Design the plate that carries everything in a portable sundial compass. Datum: centre of its top face, x east, y north.

- Three levelling screws, 41 mm out at 30°, 150° and 270° from east. Each runs in an M5 bush with a 6.85 mm spigot; heads are 12 mm across.
- Compass bowl, 46 mm across, on top. Its three M2 screws come from below, 20.75 mm out at 90°, 210° and 315°.
- Needle pivot, 2.03 mm, pressed in at the centre.
- Hinge bracket held by M2 screws at (±5, 24.8), arc bracket by M2 screws at (28.6, ±4). These screws reach 2.2 mm below the top face.
- On its stand, the rim rests in two hooks 53 mm apart that suit a 32.5 mm radius.

The whole instrument may weigh 250 g, and the other pieces take about 140 g. Nothing magnetic. 1,000 a year, with no money for press tools.

With 110 g to spend and no press tool, this is a flat brass sheet, laser cut, drilled and blackened. Brass keeps the needle true.

The bracket screws set the thickness. At 2.28 mm the tapped holes hold 5.7 pitches of M2 thread and the 2.2 mm of screw stays inside. The plate weighs about 80 g.

The round part follows the hooks' 32.5 mm radius. Three lobes reach out to 47.5 mm, leaving 3 mm of metal outside each 7 mm bush hole and covering the 12 mm screw heads. They flare towards the root and blend into the disc with 15 mm radii; their outer corners have 3 mm radii, kind to the hand.

The bowl's screws get 2.2 mm clearance holes. The bracket holes are drilled and tapped rather than left as the beam cuts them, because they line up noon with north. The pivot's hole is reamed to 2.0 mm, for a 0.03 mm press fit that neither the beam nor a plain drill would hold.

The model, in OpenSCAD:

```openscad
// Base.

$fn = 96;

M2 = 2;
M2_CLEAR = 2.2;
SCREW_SPAN = 8;
BASE_R = 32.5;
BASE_T = 2.28;
LOBE_R = 47.5;
LOBE_W = 16;
LOBE_FLARE = 6;
LOBE_BLEND = 15;
LOBE_CORNER = 3;
FEET_R = 41;
FEET_ANGLES = [30, 150, 270];
BUSH_HOLE = 7;
BOWL_SCREW_R = 20.75;
BOWL_SCREW_ANGLES = [90, 210, 315]; // uneven, so that the compass dial, which they clamp under the bowl, fits only face up and with north at the hinge
PIVOT_D = 2;
HINGE_Y = 30;
HINGE_SCREW = 5.2;
HINGE_SPAN = 10;
ARC_PIN_X = 33.4;
ARC_SCREW = 4.8;
FEET = [for (a = FEET_ANGLES) FEET_R * [cos(a), sin(a)]];
BOWL_SCREWS = [for (a = BOWL_SCREW_ANGLES) BOWL_SCREW_R * [cos(a), sin(a)]];
PAIR = [-SCREW_SPAN / 2, SCREW_SPAN / 2];
HINGE_SCREWS = [for (s = [-1, 1]) [s * HINGE_SPAN / 2, -HINGE_SCREW]];
ARC_SCREWS = [for (s = PAIR) [-ARC_SCREW, s]];
BRACKET_SCREWS = concat(
    [for (p = HINGE_SCREWS) p + [0, HINGE_Y]],
    [for (p = ARC_SCREWS) p + [ARC_PIN_X, 0]]
);

root = LOBE_W / 2 + LOBE_R * tan(LOBE_FLARE);

module lobe() {
    polygon([
        [0, -root],
        [LOBE_R + 1, -LOBE_W / 2],
        [LOBE_R + 1, LOBE_W / 2],
        [0, root]
    ]);
}

module outline() {
    intersection() {
        circle(r = LOBE_R, $fn = 288);
        union() {
            circle(r = BASE_R, $fn = 192);
            for (angle = FEET_ANGLES)
                rotate(angle) lobe();
        }
    }
}

module rounded_outline() {
    // blends at the lobe roots
    offset(r = -LOBE_BLEND) offset(delta = LOBE_BLEND)
        // corners at the lobe tips
        offset(r = LOBE_CORNER) offset(delta = -LOBE_CORNER)
            outline();
}

module holes(points, d) {
    for (p = points)
        translate(p) circle(d = d);
}

module base() {
    translate([0, 0, -BASE_T])
        linear_extrude(height = BASE_T)
            difference() {
                rounded_outline();
                holes(FEET, BUSH_HOLE);
                holes(BOWL_SCREWS, M2_CLEAR);
                holes(BRACKET_SCREWS, M2);
                holes([[0, 0]], PIVOT_D);
            }
}

base();
```
